In a hammer mill for dry wood, a layer of chips circulates with the hammers, and a fixed bar in the trough under the rotor has to break it up, whichever way the rotor turns. Measured down from the shaft's axis, the hammer tips sweep a radius of 559 mm, the bar's seat lies at 607 mm and its working edges should pass about 6 mm from the tips; the trough is 90 mm wide inside, the bar's half of it runs from 12.5 to 770 mm from the mill's middle, and its floor has five holes for M12 at 150 mm pitch, centred at 391 mm and open from below. If the motor's full starting torque of 3.83 kN·m landed on one bar, it would push sideways at the top with 3,830 / 0.559 = 6.9 kN; 20 mills a year take 40 bars, which wear and are replaced.

The bar has to cut in both directions of rotation and resist abrasion, so it is symmetrical and made from a strip of 450 HB wear plate, milled square to 749.5 x 25 x 42 mm. The length leaves 4 mm free at each end.

A V-shaped hollow runs along the top, 22 mm wide and 5.1 mm deep, with flanks at 25 degrees. It leaves a land 1.5 mm wide along each side, and so one cutting edge for each direction. At 42 mm high the edges stand 565 mm from the axis, 6 mm from the hammers.

Screws come from below into five blind M12 threads, so no head lies in the stream of chips. The holes are 30 mm deep and end 6.9 mm under the hollow.

A side force of 6.9 kN, spread along the top, tries to tip the bar over its lower edge, 12.5 mm from the screws: 6,900 x 42 / 12.5 / 5 = 4.6 kN on each, or 55 MPa in an M12 thread.

The model, in FreeCAD:

```python
"""Cutter bar. Its top is bevelled to a hollow, which leaves a cutting edge for each way that the rotor runs.

The origin lies on the bar's seat, 607 under the shaft's axis and 391.25 from the mill's middle; x runs along the shaft, z up toward it.
"""

import math

import FreeCAD as App
import Part
from FreeCAD import Vector

WALL_X, WALL_T = 790, 20  # outer face
INNER_X = WALL_X - WALL_T
TROUGH = (120, 60)
TROUGH_T = 10
DIVIDER_T = 25
TROUGH_LINER_T = 4
TROUGH_LINER = (TROUGH[0] - 2 * TROUGH_T - 2, TROUGH[1] - TROUGH_T - 1)
CUTTER_T, CUTTER_LAND, CUTTER_BEVEL, CUTTER_BOLT_X = 25, 1.5, 25, [k * 150 for k in range(-2, 3)]
TROUGH_SHIM = 3  # a pack of 1 to 5 under the bar, which sets its edges from the hammers' tips
CUTTER_L, CUTTER_H = INNER_X - DIVIDER_T / 2 - 8, TROUGH_LINER[1] - TROUGH_LINER_T - TROUGH_SHIM


def tand(a):
    return math.tan(math.radians(a))


BLIND = {5: 12, 6: 17, 8: 22, 10: 26, 12: 30, 20: 45, 24: 60}  # depths of blind tapped holes, to the drill's point
CUTTER_HOLLOW = [
    (CUTTER_T / 2 - CUTTER_LAND, CUTTER_H),
    (-(CUTTER_T / 2 - CUTTER_LAND), CUTTER_H),
    (0, CUTTER_H - (CUTTER_T / 2 - CUTTER_LAND) * tand(CUTTER_BEVEL)),
]

bar = Part.makeBox(CUTTER_L, CUTTER_T, CUTTER_H, Vector(-CUTTER_L / 2, -CUTTER_T / 2, 0))

points = [Vector(-CUTTER_L / 2, y, z) for y, z in CUTTER_HOLLOW]
hollow = Part.Face(Part.makePolygon(points + points[:1])).extrude(Vector(CUTTER_L, 0, 0))
bar = bar.cut(hollow)

for x in CUTTER_BOLT_X:
    bar = bar.cut(Part.makeCylinder(12 / 2, BLIND[12], Vector(x, 0, 0)))  # M12

result = bar.removeSplitter()
Part.show(result)
```
